Please design the motor pinion for a toy-sized rotor drive; 400,000 a year.

It goes on a plain 1.0 mm steel motor shaft that stands 5 mm out of the motor's front face. Measured from that face, the mating wheel's teeth lie between 1.2 and 2.8 mm, and the housing's floor begins at 5.5 mm. The wheel is acetal, module 0.3, 70 teeth, 20 degrees, profile shift -0.45, on 12.6 mm centres. The reduction is 5:1.

The motor is fitted with the pinion already on it, through a 5.5 mm hole in a wall that ends 0.8 mm from the motor's face. Torque is up to 0.8 mN m at 32,000 rpm, in normal and damp air, without grease changes.

At 5:1 against 70 teeth it has 14. An unshifted 14-tooth gear at 20 degrees is undercut, so the profile is shifted by +0.3, which also thickens the tooth roots. The tip circle becomes 4.98 mm and still passes the 5.5 mm hole.

The tooth force is only 0.8 / 2.1 = 0.38 N, so moulded PA6 is strong enough, and it wears better on acetal than acetal would on itself.

The length follows from the grip on the shaft, not from the teeth. It is 4.2 mm, from the wall to the shaft's end, where the wheel needs only 1.6. The bore is 0.95 mm, a 0.05 mm press, with a small countersink to start the shaft. Nylon grows with moisture, so the pinions are gauged and pressed on once they have taken it up.

The model, in build123d:

```python
"""Pinion. z = 0 is flush with the shaft's end, 5 mm from the motor's front face; the countersunk end faces the motor."""

import math
from build123d import *

MODULE = 0.3
PINION_TEETH = 14
BACKLASH = 0.03
PINION_SHIFT = 0.3
CORELESS_MOTOR_SHAFT = 1.0  # shaft diameter
PINION_W = 4.2
PINION_BORE = CORELESS_MOTOR_SHAFT - 0.05


def turned(angle):
    return Vector(math.cos(math.radians(angle)), math.sin(math.radians(angle)))


def teeth(count, shift):
    """The outline of an involute spur gear of 20 degrees, with a tooth on +x."""
    pressure, pitch = math.radians(20), MODULE * count / 2
    base, tip, root = pitch * math.cos(pressure), pitch + MODULE * (1 + shift), pitch - MODULE * (1.25 - shift)
    involute = lambda r: math.tan(a := math.acos(min(base / r, 1))) - a
    half = lambda r: math.degrees((MODULE * (math.pi / 2 + 2 * shift * math.tan(pressure)) - BACKLASH) / (2 * pitch) + involute(pitch) - involute(r))
    radii, edges = (root, (max(root, base) + tip) / 2, tip), []
    for k in range(count):
        at = 360 * k / count
        rise, fall = ([turned(at + way * half(r)) * r for r in radii] for way in (-1, 1))
        edges += [Edge.make_three_point_arc(*rise), Edge.make_line(rise[2], fall[2]), Edge.make_three_point_arc(*fall[::-1]), Edge.make_line(fall[0], turned(at + 360 / count - half(root)) * root)]
    return Face(Wire(edges))


with BuildPart() as pinion:
    extrude(teeth(PINION_TEETH, PINION_SHIFT), amount=PINION_W)
    with Locations((0, 0, PINION_W)):
        CounterSinkHole(PINION_BORE / 2, PINION_BORE / 2 + 0.15, counter_sink_angle=60)

result = pinion.part
```
